Close the underside of a small aircraft's hull against rain, and carry the battery rail. The datum is the frame's lower edge on the centreline: x sideways, y aft, z up. The frame's 2.2 mm wall follows (±43.8, -128.5), (±74.8, -84.2), (±74.6, -61.8), (±64.6, -47.8), (±64.6, 31.8), (±79.6, 53.8), (±79.9, 70.2), (±45.2, 110.1), (±43.5, 122.6), and its M3 bosses end at z = 0: (±29, -112) and (±35, 100) for the cover alone, (±48, -20), (±48, 4) and (±62, -70) shared with parts clamped at z = -8. The rail hangs at z = -8 from M3 screws at (0, 8), (0, 42) and (0, 76) and pulls up to 26 N in a hard landing; a contact block has two at (±17, -32.7). Two 10 x 9 mm latch bolts slide upright at (±20.65, 106.6). Leads pass at (0, -112), (0, -8) and (±18, -108), 6 mm each, and through 21.6 x 5.6 mm at (0, -32.7). IP43, -20 to 50 °C; 4,000 a year.

This is a shallow rainproof tray with many fixed points, so I mould it in PC-ABS with a 1.8 mm skin. That takes every post, guide and opening in one shot.

A lip 1.8 mm high stands inside the frame's wall with 0.3 mm of play, so water running down the hull must climb to get in. Two narrow slots, fore and aft, drain what does.

Where screws clamp other parts through the cover, solid posts run from the skin to the frame. The clamping force then passes through them and doesn't bend the skin. The cover's own four screws sit in wells in 10 mm posts, with their heads out of the way. The rail's screws bear on 9 mm bosses that stand 2 mm above the floor and spread its pull.

Each latch gets a guide over the full 8 mm depth, with about 0.2 mm of play, so that the bolt can't tilt and jam. Inside corners at the floor are rounded 0.8 to 1 mm.

The part in CadQuery (millimetres):

```python
"""Belly cover. Heights count from the ground under the aircraft: the frame's lower edge, the brief's z = 0, lies at z = 238 here."""

import math
import cadquery as cq

DRAFT, SEAT_DRAFT = 1.5, 0.55
M3_CLEAR = 3.4
WALL_R = 1
RIB_R = 0.8
LIP_R = 0.4


def sin(degrees):
    return math.sin(math.radians(degrees))


def cos(degrees):
    return math.cos(math.radians(degrees))


def tan(degrees):
    return math.tan(math.radians(degrees))


def both(*points):
    """The points and their mirror images across x = 0."""
    return [(s * p[0], *p[1:]) for p in points for s in (1, -1)]


def whole(half):
    """A closed outline from its half at x > 0."""
    return [*half, *((-p[0], *p[1:]) for p in reversed(half))]


def oblong(x0, x1, y0, y1, r=0):
    return [(x0, y0, r), (x1, y0, r), (x1, y1, r), (x0, y1, r)]


FRONT, REAR = (57, -105, -35), (63.5, 85, 41)  # x, y, sweep
ARM_Z = 259.5
ARM_RISE = 7
FRAME_LOW = 238
FRAME_WALL = 2.2
BELLY_LOW, COVER_WALL, WAIST_X, TAIL_Y = 230, 1.8, 64, 122


def on_face(arm, along):
    """The corner of the hull at that distance aft of the arm's axis."""
    x, y, sweep = arm
    return (x - along * sin(sweep), y + along * cos(sweep), 4)


HULL = whole([on_face(FRONT, -28), on_face(FRONT, 30), (74, -62, 8), (WAIST_X, -48, 8), (WAIST_X, 32, 8), (79, 54, 8),
              on_face(REAR, -24), on_face(REAR, 28), (43, TAIL_Y, 6)])
HULL_LEAN = [ARM_RISE if k in (0, 6, 10, 16) else DRAFT for k in range(len(HULL))]
RIM_H = 1.8
LIP_T, LIP_PLAY = 1.1, 0.3  # the belly cover's lip inside the frame, which sheds rain
BELLY_SCREWS = both((29, -112), (35, 100))
CARRIER_SCREWS = both((48, -20), (48, 4))
STAY_SCREWS = both((62, -70))
PACK_LEAD, NOSE_LEAD, CHIN_LEAD, PORT_LEAD = (0, -32.7), (0, -112), (0, -8), (18, -108)
BELLY_LEADS, BELLY_LEAD_D, PACK_SLOT, DRAINS_Y = [NOSE_LEAD, CHIN_LEAD, *both(PORT_LEAD)], 6, (21.6, 5.6), (-98, 106)
PACK_X = (2, 39.3)
PACK_Y = (-34, 102)
PACK_MIDDLE = sum(PACK_X) / 2
RAIL_Y = (0, 97)
RAIL_BOSS = 2
RAIL_SCREWS, CONTACT_SCREWS = [(0, y) for y in (8, 42, 76)], both((17, PACK_LEAD[1]))
LATCH_W = 10
LATCH_L = 9
LATCH = oblong(-LATCH_W / 2, LATCH_W / 2, -LATCH_L / 2, LATCH_L / 2, 1)
LATCH_AT = both((PACK_MIDDLE, PACK_Y[1] + 0.1 + LATCH_L / 2))


def inset_corners(points, inset):
    """The corners (x, y, radius) of an outline whose sides are moved in, all alike or each by its own amount."""
    count = len(points)
    moves = inset if isinstance(inset, list) else [inset] * count
    spots = [cq.Vector(p[0], p[1], 0) for p in points]
    hand = math.copysign(1, sum(spots[k - 1].cross(spots[k]).z for k in range(count)))
    corners = []
    for k, spot in enumerate(spots):
        before, after = (spot - spots[k - 1]).normalized(), (spots[(k + 1) % count] - spot).normalized()
        turn = before.cross(after).z
        moved = spot + (after * moves[k - 1] - before * moves[k]) * (hand / turn)
        radius = points[k][2] if len(points[k]) > 2 else 0
        shrink = (moves[k - 1] + moves[k]) / 2 * math.copysign(1, turn * hand)
        corners.append((moved.x, moved.y, radius and max(radius - shrink, min(radius, 0.4))))
    return corners


def outline(corners, z):
    """The closed wire at height z through corners of (x, y, corner radius)."""
    spots = [cq.Vector(x, y, z) for x, y, _ in corners]
    ends, edges = [], []
    for k, (spot, (_, _, radius)) in enumerate(zip(spots, corners)):
        back, on = (spots[k - 1] - spot).normalized(), (spots[(k + 1) % len(spots)] - spot).normalized()
        half = math.acos(back.dot(on)) / 2
        run = radius / math.tan(half)
        ends.append((spot + back * run, spot + (back + on).normalized() * (radius / math.sin(half) - radius), spot + on * run))
    for k, (start, middle, end) in enumerate(ends):
        if corners[k][2]:
            edges.append(cq.Edge.makeThreePointArc(start, middle, end))
        edges.append(cq.Edge.makeLine(end, ends[(k + 1) % len(ends)][0]))
    return cq.Wire.assembleEdges(edges)


def stack(points, levels):
    """An outline lofted through (height, inset) levels."""
    return cq.Solid.makeLoft([outline(inset_corners(points, inset), z) for z, inset in levels], True)


def shell_room(points, levels):
    """The room inside a moulded shell: a stack with no sharp upright corner."""
    return cq.Solid.makeLoft(
        [outline([(x, y, max(r, 2 * WALL_R)) for x, y, r in inset_corners(points, inset)], z) for z, inset in levels], True)


def rounded_room(points, levels, corners):
    """The same room, its edges rounded at the levels listed."""
    heights = [levels[k][0] for k in corners]
    return (
        cq.Workplane(obj=shell_room(points, levels))
        .edges()
        .filter(lambda edge: any(abs(edge.Center().z - z) < 0.01 for z in heights))
        .fillet(WALL_R)
    )


def pad(points, start, end, draft=DRAFT, at=(0, 0)):
    """An outline extruded from start to end, narrowing by the draft."""
    return stack(points, [(start, 0), (end, abs(end - start) * tan(draft))]).moved(cq.Location((*at, 0)))


def peg(at, d, start, end, draft=DRAFT):
    """A round boss or core pin, d across at its start, narrowing by the draft."""
    height = end - start
    return cq.Solid.makeCone(d / 2, d / 2 - height * tan(draft), height, cq.Vector(*at, start))


def hull_level(z, wall=0):
    return (z, [(z - ARM_Z) * tan(lean) + wall / cos(lean) for lean in HULL_LEAN])


HULL_LOW = inset_corners(HULL, hull_level(FRAME_LOW)[1])


def belly_body():
    return stack(HULL_LOW, [(FRAME_LOW, 0), (FRAME_LOW - 2, 0.15), (BELLY_LOW, 7)])


def belly_room():
    inside = FRAME_WALL + LIP_PLAY + LIP_T + RIM_H * tan(ARM_RISE)
    return rounded_room(HULL_LOW, [(FRAME_LOW + RIM_H + 1, inside - 0.1), (FRAME_LOW - 3, inside + 0.1), (BELLY_LOW + COVER_WALL, 7 + COVER_WALL * 0.45)], (1, 2))


def face_at(body, z):
    """The largest face at that height."""
    level = body.faces().filter(lambda face: abs(face.Center().z - z) < 0.01)
    return max(level.vals(), key=lambda face: face.Area())


belly = cq.Workplane(obj=belly_body()).union(
    stack(HULL, [hull_level(z, FRAME_WALL + LIP_PLAY) for z in (FRAME_LOW, FRAME_LOW + RIM_H)]))
belly = belly.newObject(face_at(belly, FRAME_LOW).innerWires()[0].Edges()).fillet(LIP_R)
belly = belly.cut(belly_room())

for at in BELLY_SCREWS:
    belly = belly.union(peg(at, 10, BELLY_LOW + 1, FRAME_LOW, 2))
for at in CARRIER_SCREWS + STAY_SCREWS:
    belly = belly.union(peg(at, 7, BELLY_LOW + 1, FRAME_LOW, 2))
belly = belly.union(pad(oblong(-0.65, 0.65, *RAIL_Y, 0.6), BELLY_LOW + 1, BELLY_LOW + COVER_WALL + RAIL_BOSS - 0.2, 2))
for at in RAIL_SCREWS:
    belly = belly.union(peg(at, 9, BELLY_LOW + 1, BELLY_LOW + COVER_WALL + RAIL_BOSS, 3))
for at in LATCH_AT:  # the latches' guides
    belly = belly.union(pad(inset_corners(LATCH, -1.9), BELLY_LOW + 1, FRAME_LOW, 1, at))
floor = face_at(belly, BELLY_LOW + COVER_WALL)
belly = belly.newObject([edge for wire in floor.innerWires() for edge in wire.Edges()]).fillet(RIB_R)

for at in LATCH_AT:
    belly = belly.cut(pad(inset_corners(LATCH, -0.2), FRAME_LOW + 0.1, BELLY_LOW - 0.1, SEAT_DRAFT, at))
for at in BELLY_SCREWS:
    well = cq.Solid.makeCone(3.4, 3.25, FRAME_LOW - 2 - (BELLY_LOW - 1), cq.Vector(*at, BELLY_LOW - 1))
    belly = belly.cut(cq.Workplane(obj=well).faces(">Z").edges().fillet(LIP_R))
for at in BELLY_SCREWS + CARRIER_SCREWS + STAY_SCREWS + RAIL_SCREWS + CONTACT_SCREWS:
    belly = belly.cut(peg(at, M3_CLEAR + 0.2, BELLY_LOW - 1, FRAME_LOW + 1, 0.6))
for at in BELLY_LEADS:
    belly = belly.cut(peg(at, BELLY_LEAD_D + 0.1, BELLY_LOW - 1, BELLY_LOW + 3, 1))
belly = belly.cut(pad(oblong(-PACK_SLOT[0] / 2, PACK_SLOT[0] / 2, -PACK_SLOT[1] / 2, PACK_SLOT[1] / 2, 2), BELLY_LOW - 0.1, BELLY_LOW + 3, 1, PACK_LEAD))
for y in DRAINS_Y:
    belly = belly.cut(pad(oblong(-4, 4, y - 0.52, y + 0.52), BELLY_LOW - 0.1, BELLY_LOW + COVER_WALL + 0.1, 1))

result = belly
```
